- Keeps the connector of a new limit switch clean in store and on the machine until a fitter plugs in the cable. It is then thrown away.
- Connector: M12×1 male thread, 12 mm outside, standing 9.3 out from the end of a round neck. The rim has a 0.7 chamfer.
- Neck: 13 across, with a flat end face on which the cap may rest.
- It goes on with a straight push and comes off with a pull, by hand and without tools. It must not drop off in handling.
- Room: the switch's flat underside lies 6.9 below the connector's axis, and the cap must not reach past it. Along the axis there are 18 mm from the neck's face.
- Oil and chips may splash it.
- 100,000 a year.

A cap that is used once should be a single cheap moulding that grips without turning. Soft TPE does this: it stretches over the thread crests, and in the mould it strips off its core without slides.

The bore is 11.4 for a 12 mm thread. An M12×1 thread to the usual 6g may measure anything from 11.974 down to 11.794, so the bore stretches by 0.394 / 11.4 = 3.5% to 0.574 / 11.4 = 5.0%, which grips and still pulls off by hand. A bore of 11.8 would not stretch at all on the smallest thread, and the cap could drop off in handling. The bore is 9.7 deep, because TPE that is stretched by 5.0% round the thread shortens by about 2.5%. That leaves 9.7 × 0.975 = 9.46 for the connector's 9.3, so the cap meets the neck's face just before the connector touches its end wall, and the open edge is closed against chips. A bore 9.4 deep would shorten to 9.4 × 0.975 = 9.17, and the edge would stand open.

Outside it starts at 12.6, which the thread stretches to between 13.0 and 13.1, about flush with the neck, and swells to 13 at 3 mm from the face. The swelling gives fingers something to pull behind, and it is where the mould parts. At a radius of 6.5, or 6.77 once stretched over the largest thread, it stays inside the 6.9 to the underside, so the switch still lies flat. A swelling of 13.6 round the same bore would reach 7.07 on that thread.

The wall is 0.8 thick at the swelling and the end 1.1. The whole cap is 10.8 long.

CAD program (build123d, mm):

```python
"""Dust cap."""

from build123d import *

FIT = 0.1
CAP_D, CAP_L, CAP_BELLY, CAP_MOUTH = 13, 10.8, 3, 12.6
CAP_BORE, CAP_DEPTH = 11.4, 9.7  # grips the smallest 6g thread; the depth allows for shortening as it stretches
UP = (Align.CENTER, Align.CENTER, Align.MIN)

with BuildPart() as cap:
    with BuildSketch(Plane.XZ) as half:
        with BuildLine():
            Polyline((CAP_D / 2, CAP_BELLY), (CAP_D / 2 - FIT, CAP_L), (0, CAP_L), (0, 0), (CAP_MOUTH / 2, 0))
            TangentArc((CAP_D / 2, CAP_BELLY), (CAP_MOUTH / 2, 0), tangent=(-0.02, -1))
        make_face()
        fillet(half.vertices().group_by(Axis.Y)[-1].sort_by(Axis.X)[-1], 0.8)
        fillet(half.vertices().group_by(Axis.Y)[0].sort_by(Axis.X)[-1], 0.2)
    revolve(axis=Axis.Z)
    Cylinder(CAP_BORE / 2, CAP_DEPTH, align=UP, mode=Mode.SUBTRACT)  # drawn free: it stretches over the thread

result = cap.part
```
